This lid closes the battery opening in the flat top of a pallet cart, flush with the 2 mm cover around it, against splinters and dust. The opening is 397 mm wide and runs from 0.5 mm behind the hinge line to 304.5 in front of it; two torque hinges of 1.8 N m each, 120 mm either side of the middle, have M4 holes 30 mm apart and 11 in front of that line, and should hold the lid half open. A 19 mm cam lock with 16 mm flats has a tongue that reaches 34 mm and must catch under a 2 mm ledge, which is welded beneath the cover at the opening's front edge, juts 7.5 mm into the opening and bears the shut lid. An inductive switch 2 mm below the lid must sense it; 300 are needed a year.

The hinges set the thickness. A lid of 395 x 303 mm in 2 mm steel weighs 1.9 kg and, with its lock, pulls with 2.9 N m about the hinge line, so 3.6 N m of friction holds it. In 3 mm it would pull with over 4 and fall shut. Steel also gives the inductive switch its full range, which aluminium wouldn't.

It is a flat laser-cut sheet of DC01 with 1 mm of gap all round and 6 mm corners. The lock's hole, 19.5 mm with flats at 16.5 so that the barrel can't turn, is 278 mm from the hinge line. From there the tongue reaches 7.5 mm past the opening's edge, and so lies 15 mm under the ledge. Four 5.4 mm holes take pressed-in M4 nuts, because 2 mm of sheet is too thin for a thread.

The model, in CadQuery:

```python
"""Hatch. The origin lies midway between the hinges, 154 in front of their line; the front is toward -y, and z = 0 is the underside."""

import cadquery as cq

SKIN = 2
SEAM = 1
HATCH_W = 396
HATCH_FRONT = -150
HINGE_Y = 154
HINGE_X = 120
HINGE_SCREWS = (30, 22)
LOCK_Y, LOCK_HOLE, LOCK_FLATS = -124, 19.5, 16.5
CLINCH_HOLE = 5.4


def grid(x_pitch, y_pitch, centre=(0, 0)):
    """The four corners of a bolt pattern."""
    return [(centre[0] + i * x_pitch / 2, centre[1] + j * y_pitch / 2) for i in (-1, 1) for j in (-1, 1)]


def both_sides(*points):
    return [(s * x, y) for s in (-1, 1) for x, y in points]


HINGE_HOLES = both_sides(*grid(*HINGE_SCREWS, (HINGE_X, HINGE_Y)))
HATCH_LEAF_HOLES = [p for p in HINGE_HOLES if p[1] < HINGE_Y]

hatch = (
    cq.Workplane("XY")
    .center(0, (HATCH_FRONT + HINGE_Y) / 2)
    .rect(HATCH_W - SEAM, HINGE_Y - HATCH_FRONT - SEAM)
    .extrude(SKIN)
    .edges("|Z")
    .fillet(6)
)
leaf_holes = cq.Workplane("XY").pushPoints(HATCH_LEAF_HOLES).circle(CLINCH_HOLE / 2).extrude(SKIN)
lock_flats = cq.Workplane("XY").center(0, LOCK_Y).rect(LOCK_FLATS, 2 * LOCK_HOLE).extrude(SKIN)
lock_hole = cq.Workplane("XY").center(0, LOCK_Y).circle(LOCK_HOLE / 2).extrude(SKIN).intersect(lock_flats)

result = hatch.cut(leaf_holes).cut(lock_hole)
```
